Please design the bar that keeps two frame plates apart low in an airboat's stern. The plates are 2 mm thick, their inner faces are 120 mm apart, and each has a 7.2 mm hole on the bar's axis. From outside, an M5 stud comes through each hole. It stands 10 mm out of the face of a round hull member, which presses on the plate's outer face. Your bar is what the two studs pull against, and it should also locate the plates while the frame is being closed. In a hard lift up to 140 N crosses a joint at right angles to the bar. The axis runs 17 mm above the floor of a well that gets wet with paddy water and herbicide. There are two bars in a boat, so 200 a year.

The bar has to do three things: set the 120 mm, take two studs and centre the plates. A turned bar of 6061-T6 does all of them in one piece. It is anodised against the wet, with the threads masked.

The body is 11 mm across and 120 mm between shoulders. That leaves 11.5 mm to the well's floor for water and leads. The shoulders bear on the plate all round the 7.2 mm hole.

A 7 mm spigot at each end enters the plate by 1.8 mm. It is 0.2 mm shorter than the plate is thick, so the stud clamps plate against shoulder and never the spigot's end. The 140 N of a hard lift press on 7 x 1.5 mm beside the chamfer, which is 13 MPa.

The M5 threads are 12 mm deep. The stud reaches 9.8 mm into them, nearly two diameters, and doesn't bottom. Small chamfers on the spigots help them find the holes.

CAD program (build123d, mm):

```python
"""Cross bar. Its spigots enter the side plates, and the studs of two spars draw the plates onto its shoulders"""

from build123d import *

LEAD_IN = 0.3  # the chamfer at the mouth of threads and seats
SPAR_D = 11
STUD_THREAD = 12
PLATE_GAP = 120
PLATE_IN = PLATE_GAP / 2
SPIGOT_D = 7
PILOT_L = 1.8
SIDES = (-1, 1)  # port, starboard


def bore(at, along, d, depth, mode=Mode.SUBTRACT):
    """Inside a part: a round hole, or a round boss, from a point along a direction."""
    add(Solid.make_cylinder(d / 2, depth, Plane(at, z_dir=along)), mode=mode)


def lead_in(at, along, d):
    """Inside a part: the chamfer at a hole's mouth."""
    add(Solid.make_cone(d / 2 + LEAD_IN, d / 2, LEAD_IN, Plane(at, z_dir=along)), mode=Mode.SUBTRACT)


def seat(at, along, d, depth):
    """Inside a part: a hole that something is pushed or screwed into."""
    bore(at, along, d, depth)
    lead_in(at, along, d)


def tapped(at, along, d, pitch, depth):
    """Inside a part: a blind thread, with the core hole 2 pitches deeper."""
    seat(at, along, d, depth)
    bore(at, along, d - pitch, depth + 2 * pitch)


with BuildPart() as bar:
    Cylinder(SPAR_D / 2, PLATE_GAP)
    chamfer(bar.edges().filter_by(GeomType.CIRCLE), LEAD_IN)
    Cylinder(SPIGOT_D / 2, PLATE_GAP + 2 * PILOT_L)
    chamfer([edge for edge in bar.edges().filter_by(GeomType.CIRCLE) if abs(edge.center().Z) > PLATE_IN + 1], LEAD_IN)
    for side in SIDES:
        tapped((0, 0, side * (PLATE_IN + PILOT_L)), (0, 0, -side), 5, 0.8, STUD_THREAD)

result = bar.part
```
